Six leads run through each hollow arm of a drone, and have to be gripped and sealed where they enter and leave. They lie on a circle of 9 mm radius: two of 3 mm at 30 degrees either side of the bottom, and four of 5.2 mm at 90 and 150 degrees either side. The passage is a 30 mm bore. At the hub, two of these parts lie together in a seat 7.2 mm deep between 26 mm lips; at the tip, one sits in the plain bore. The leads have plugs already fitted, far larger than the leads. Rain and vibration reach the parts. 1,800 are used a year.

Plugs that are already fitted rule out threading the leads through, so each hole has a slit to the rim and its lead is laid in sideways. The slits are 0.35 mm wide, and close when the bung is pressed in.

Silicone stays soft outdoors. The disc is 30.7 mm across for the 30 mm bore, and this squeeze shuts the slits and presses the holes, cut to the leads' own size, onto the leads. At the hub, two discs of 4 mm make 8 mm in a 7.2 mm seat. That squeezes them by a tenth as well, and gives the firmer grip there.

Between the larger holes and the rim 3.7 mm of rubber remains. The shape is flat, so a laser cuts outline, holes and slits from sheet in one pass, without a mould.

CAD program (build123d, mm):

```python
"""Cable bung. Shuts the arm off from the hub and from the vented housing, and grips the leads at both ends."""

from build123d import *

CABLE_WAY = 30
ARM_LEADS = [(3, "grey", 30), (5.2, "red", 90), (5.2, "black", 150)]  # diameter, colour, angle about the arm's axis from below
BUNDLE_R = 9
BUNG_T = 4
BUNG_SQUEEZE = 0.7
BUNG_SLIT = 0.35

with BuildPart() as bung:
    with BuildSketch():
        Circle((CABLE_WAY + BUNG_SQUEEZE) / 2)
        for d, _, angle in ARM_LEADS:
            for s in (1, -1):
                with PolarLocations(BUNDLE_R, 1, start_angle=180 + s * angle):
                    Circle(d / 2, mode=Mode.SUBTRACT)
                    Rectangle(CABLE_WAY / 2, BUNG_SLIT, align=(Align.MIN, Align.CENTER), mode=Mode.SUBTRACT)
    extrude(amount=BUNG_T)

result = bung.part
```
